In the upper right rear corner of a home battery cabinet, a recess open to the side and back must hold two right-angle power plugs and the signal ports; 2,000 a year, indoors at IP21. Measured forward from the cabinet's back face and up from the recess floor, it is 226 mm long, 140 high to the roof's lip and 50 deep, with power sockets at 206 mm, 29 and 87 up, each with a 22 mm boss, a 35 mm square flange and four M3 screws on a 24 mm square, plugged by hand with about 40 N. A port board hung from the same wall presents a 22.3 x 8.6 mm header at 142 mm, a 3.5 mm reset button at 124 mm, 123 up, one RJ45 jack at 111 mm and two, 16.6 apart, about 81 mm, each 15.3 mm square; header and jacks stand 118.5 up. The board's hanger has two legs of 1.52 mm sheet, 126.5 apart between centres and centred at 108 mm, each with a hook 3 mm high at its top, right under the roof. The recess is welded to the inner faces of the cabinet's 1.9 mm side and back, and to the roof's underside, 148.1 up.

Sockets and ports all sit on one wall, so that wall is the blank's middle, and floor and front wall are folded outward from it. Side and back stay open for the cables. The sheet is 1.9 mm DC01, cut by laser, and small ears close the corner where floor and front wall meet.

Each socket gets a 22.6 mm hole, 0.3 mm clear round its boss, and four 4.2 mm holes for M3 press nuts, so the socket is screwed on from outside.

The port openings are 24 x 10.5, 17 x 16.5 and 33.5 x 16.5 mm, which leaves about 0.8 mm beside header and jacks. That is too little to absorb a chain of welded parts. Two notches, 1.9 mm wide and 3 deep, are therefore cut in the top edge in the same laser program as the openings. The port board's hanger hooks into them, so only one weld lies between jacks and openings.

The part in CadQuery (millimetres):

```python
"""Right pocket, placed as in the cabinet.

x runs backward from the middle of the cabinet's depth, y to the left from the middle of its width, and z up from the ground.
The cabinet's back face lies at x = 138, and the recess floor at z = 775.
"""

import cadquery as cq

RIGHT, LEFT = -1, 1
SIDES = (RIGHT, LEFT)
THIN = 1.52
WALL = 1.9
MEDIUM = 2.28
THICK = 3.04
BEND = {THIN: 2, WALL: 2, MEDIUM: 2.5, THICK: 3.5}
RELIEF, CORNER_GAP = 2, 0.4
CLINCH = {3: (4.2, 6.3, 1.5), 4: (5.4, 7.9, 2), 6: (8.7, 11, 4)}  # shank, body, height
CLINCH_HOLE = {d: sizes[0] for d, sizes in CLINCH.items()}
DEPTH, WIDTH, BODY_H, CASTER_H = 276, 550, 850, 75
FRONT_X, BACK_X, SIDE_Y, TOP_Z = -DEPTH / 2, DEPTH / 2, WIDTH / 2, CASTER_H + BODY_H
IN_X = BACK_X - WALL
IN_Y = SIDE_Y - WALL
CEILING_Z = TOP_Z - WALL
SHELL_R, ROOF_LIP = 4, 10
EAVES_Z = TOP_Z - ROOF_LIP
POCKET_X, POCKET_H = FRONT_X + 50, 140
POCKET_Z = EAVES_Z - POCKET_H
POCKET_Y = SIDE_Y - 50
POCKET_IN_Y = POCKET_Y - WALL
PORT_SILL_Z = 893
PORTS = ((-4, 24, 10.5), (27, 17, 16.5), (57, 33.5, 16.5))  # x, width, height: dry contacts, inverter RJ45, twin link RJ45
RESET_AT, RESET_D = (14, 898), 4
HANGER_W = 128
HANGER_HOOK = 3
SOCKET_X, PLUS_Z, MINUS_Z = -68, 862, 804
FLANGE_HOLES = 24
BOSS_D = 22
PORT_BOARD_AT = (30, -192)


def at_y(y, x=0, z=0):
    """Workplane in x and z; it extrudes toward -y."""
    return cq.Workplane("XZ", origin=(x, y, z))


def pocket():
    """Socket wall with the floor and the front wall folded outward, on the right side."""
    bend = BEND[WALL]
    root_x, root_z = POCKET_X + bend, POCKET_Z + bend
    bend_y = -POCKET_Y - bend

    socket_wall = (
        at_y(-POCKET_IN_Y)
        .moveTo(root_x, root_z)
        .rect(IN_X - root_x, CEILING_Z - root_z, centered=False)
        .extrude(WALL)
        .edges("|Y and >X and >Z")
        .fillet(bend)
    )
    floor = (
        cq.Workplane("YZ", origin=(root_x, 0, 0))
        .moveTo(-POCKET_Y, root_z + RELIEF)
        .lineTo(-POCKET_Y, root_z)
        .tangentArcPoint((bend_y, POCKET_Z), relative=False)
        .lineTo(-IN_Y, POCKET_Z)
        .lineTo(-IN_Y, POCKET_Z - WALL)
        .lineTo(bend_y, POCKET_Z - WALL)
        .tangentArcPoint((-POCKET_IN_Y, root_z), relative=False)
        .lineTo(-POCKET_IN_Y, root_z + RELIEF)
        .close()
        .extrude(IN_X - root_x)
        .edges("|Z and >X and <Y")
        .fillet(SHELL_R)
    )
    front_wall = (
        cq.Workplane("XY", origin=(0, 0, root_z))
        .moveTo(POCKET_X, -IN_Y)
        .lineTo(POCKET_X, bend_y)
        .tangentArcPoint((root_x, -POCKET_Y), relative=False)
        .lineTo(root_x + RELIEF, -POCKET_Y)
        .lineTo(root_x + RELIEF, -POCKET_IN_Y)
        .lineTo(root_x, -POCKET_IN_Y)
        .tangentArcPoint((POCKET_X - WALL, bend_y), relative=False)
        .lineTo(POCKET_X - WALL, -IN_Y)
        .close()
        .extrude(CEILING_Z - root_z)
        .edges("|X and >Z and <Y")
        .fillet(bend)
    )

    # Ears close the corner between floor and front wall
    ear_l = bend_y - RELIEF + IN_Y
    floor_ear = cq.Workplane("XY", origin=(POCKET_X - WALL, -IN_Y, POCKET_Z - WALL)).box(
        root_x - POCKET_X + WALL, ear_l, WALL, centered=False
    )
    front_ear = cq.Workplane("XY", origin=(POCKET_X - WALL, -IN_Y, POCKET_Z + CORNER_GAP)).box(
        WALL, ear_l, bend - CORNER_GAP, centered=False
    )

    body = socket_wall.union(floor).union(front_wall).union(floor_ear).union(front_ear)
    for z in (PLUS_Z, MINUS_Z):
        body = body.cut(
            at_y(-POCKET_IN_Y, SOCKET_X, z)
            .circle((BOSS_D + 0.6) / 2)
            .extrude(WALL)
        )
        body = body.cut(
            at_y(-POCKET_IN_Y, SOCKET_X, z)
            .rarray(FLANGE_HOLES, FLANGE_HOLES, 2, 2)
            .circle(CLINCH_HOLE[3] / 2)
            .extrude(WALL)
        )
    return body


tray = pocket()
for x, width, height in PORTS:
    tray = tray.cut(
        at_y(-POCKET_IN_Y)
        .moveTo(x, PORT_SILL_Z + height / 2)
        .rect(width, height)
        .extrude(WALL)
    )
tray = tray.cut(at_y(-POCKET_IN_Y).pushPoints([RESET_AT]).circle(RESET_D / 2).extrude(WALL))
# notches locate the board hanger, and are welded shut and ground flush
tray = tray.cut(
    at_y(-POCKET_IN_Y)
    .pushPoints([(PORT_BOARD_AT[0] + i * (HANGER_W - THIN) / 2, CEILING_Z) for i in SIDES])
    .rect(WALL, 2 * HANGER_HOOK)
    .extrude(WALL)
)

result = tray
```
